Needed: 300,000 a year of the sleeve that closes the barrel of a clutch master cylinder and guides its piston. Zero is the housing's flange face, plus is toward the pedal.

- Housing: PA6-GF30, bore 30.1 mm at 1.2 mm, widening to 30.8 mm at its mouth at 36 mm; barrel 34.5 mm outside.
- A spacer presses on the sleeve's end at 1.2 mm with 730 N.
- A lip seal, 4 mm long, sits in a 24.6 mm seat with its back at 5.6 mm.
- An O-ring 27 x 2 seals against the housing.
- The 19.05 mm piston slides 30 mm; its tail rests at 41.5 mm.
- A circlip DIN 472 20 x 1 at 45.5 mm stops the piston's keeper, with 980 N for a moment.
- A rubber boot grips a 23.6 mm groove, 2.6 mm wide, from 42 mm, and seals on 24.6 mm beyond.

The joint to the housing must be permanent and tight. Brake fluid, -40 to 120 °C.

The same PA6-GF30 as the housing lets the sleeve be welded by ultrasound, with no thread to unscrew from a mould. The weld band is 3 mm long and 0.35 mm larger than the bore in radius. Two lands centre the sleeve first, and a relief ahead of the band takes the melt. The O-ring lies at the inner end, squeezed by about a quarter, so fluid doesn't reach the weld.

Six ribs with undrafted crests at 19.25 mm guide the piston from 5.6 to 45.5 mm. The bore between them keeps its draft.

The circlip lies between the ribs' ends and a 20 mm lip. Six gaps in the lip, one behind each rib, let a straight core form the ribs' ends, so the mould has no undercut there. The 34.5 mm collar stops 0.5 mm short of the barrel, so the weld can go to a set depth.

CAD program (CadQuery, mm):

```python
"""Guide sleeve. Cup for the secondary seal, O-ring gland, two centring lands, flash trap, weld band, collar and neck for the boot."""

from math import radians, tan
import cadquery as cq

DRAFT = 0.6
SLOPE = tan(radians(DRAFT))
BARREL_D, BARREL_END, SEAM = 34.5, 36, 0.5
WIDE_D = 30
GUIDE_D, RIBS, RIB_W = 19.25, 6, 2.8  # polished ribs guide the piston; their crests have no draft
SEAL_H = 4
SPACER_H = 4.7
SEAL_Z = -3.5
SLEEVE_Z = SEAL_Z + SPACER_H
COLLAR_T = 2
COLLAR_Z = BARREL_END + SEAM + COLLAR_T
CUP_D, SLEEVE_D, LAND_L, LAND_PLAY = 24.6, 27.1, 1.5, 0.05
CUP_Z = SLEEVE_Z + SEAL_H + 0.4
GLAND_L = 2.8
WELD_L, WELD_BITE, TRAP_L = 3, 0.35, 3  # shear joint; the bite melts and runs into the trap
NECK_D, NECK_GROOVE_D, NECK_END, STOP_Z = 24.6, 23.6, 48.5, 45.5
CIRCLIP_D = 20
CIRCLIP_GROOVE_D = 21
CIRCLIP_GROOVE_W = 1.1
NICK_W, NICK_DEPTH = 0.8, 0.3
CUFF_Z = 42
CUFF_END = 47.2
BEAD_L = 2.6
CUFF_SEAT_Z = CUFF_Z + BEAD_L + 0.2  # beyond its bead the cuff seals on a seamless land of the sleeve's neck


def section(*points):
    """Half section through the axis, from (radius, z) or (radius, z, corner radius)."""
    outline = [p[:2] for p in points]
    sketch = cq.Sketch().polygon(outline + outline[:1])
    for r, z, corner in [p for p in points if len(p) == 3]:
        sketch = sketch.vertices(cq.selectors.NearestToPointSelector((r, z, 0))).fillet(corner).reset()
    return sketch


def wide_r(z):
    """Radius of the housing's wide bore."""
    return WIDE_D / 2 + (z - SEAL_Z) * SLOPE


def guide_ribs(root, tip):
    """Ribs along a bore, from z = root to z = tip; their flanks have draft, their crests lie on a true cylinder."""
    return (
        cq.Workplane("XY", origin=(0, 0, root))
        .polarArray(GUIDE_D / 2 + 0.6, 0, 360, RIBS)
        .rect(RIB_W, RIB_W)
        .extrude(tip - root, taper=DRAFT)
        .cut(cq.Workplane("XY").cylinder(2 * abs(root), GUIDE_D / 2))
    )


def lip_gaps():
    """Gaps in the circlip's lip, one behind each rib, through which the mould forms the ribs' ends."""
    return (
        cq.Workplane("XY", origin=(0, 0, STOP_Z))
        .polarArray(CIRCLIP_D / 2, 0, 360, RIBS)
        .rect(RIB_W, RIB_W + 0.2)
        .extrude(NECK_END - STOP_Z, taper=-3)
        .intersect(cq.Workplane("XY").cylinder(2 * NECK_END, CIRCLIP_GROOVE_D / 2))
    )


weld_z, band_r, r = BARREL_END - WELD_L, wide_r(BARREL_END) + WELD_BITE, SLEEVE_D / 2
front, rear, lip = SLEEVE_Z + GLAND_L, weld_z - TRAP_L - LAND_L, STOP_Z + CIRCLIP_GROOVE_W
front_r, rear_r = wide_r(front) - LAND_PLAY, wide_r(rear) - LAND_PLAY

profile = section(
    (CUP_D / 2 + 0.05, SLEEVE_Z), (r, SLEEVE_Z), (r, front), (front_r, front), (front_r, front + LAND_L),
    (r, front + 3 * LAND_L), (r, rear - 2 * LAND_L), (rear_r, rear), (rear_r, rear + LAND_L),
    (r, rear + LAND_L + 0.3, 0.5), (r, weld_z - 1.3, 0.5), (band_r, weld_z), (band_r, BARREL_END + SEAM),
    (BARREL_D / 2, BARREL_END + SEAM), (BARREL_D / 2, COLLAR_Z - 0.3, 0.3), (NECK_D / 2, COLLAR_Z, 0.8),
    (NECK_D / 2, CUFF_Z - 0.2), (NECK_GROOVE_D / 2, CUFF_Z), (NECK_GROOVE_D / 2, CUFF_Z + BEAD_L),
    (NECK_D / 2, CUFF_SEAT_Z), (NECK_D / 2, CUFF_END - 0.4), (NECK_D / 2 - 0.6, NECK_END),
    (CIRCLIP_D / 2 + 0.3, NECK_END), (CIRCLIP_D / 2, NECK_END - 0.6), (CIRCLIP_D / 2, lip), (CIRCLIP_GROOVE_D / 2, lip),
    (CIRCLIP_GROOVE_D / 2 + (lip - CUP_Z) * SLOPE, CUP_Z), (CUP_D / 2, CUP_Z),
)
sleeve = cq.Workplane("XZ").placeSketch(profile).revolve(360, (0, 0, 0), (0, 1, 0))
sleeve = sleeve.union(guide_ribs(STOP_Z, CUP_Z))  # the circlip lies between their ends and the lip
sleeve = sleeve.cut(lip_gaps())

# two nicks in the collar's face
nicks = (
    cq.Workplane("XY", origin=(0, 0, COLLAR_Z - 0.3 - NICK_DEPTH))
    .polarArray(NECK_D / 2 + 1, 90, 360, 2)
    .box(BARREL_D / 2, NICK_W, COLLAR_T, centered=(False, True, False))
)

result = sleeve.cut(nicks)
```
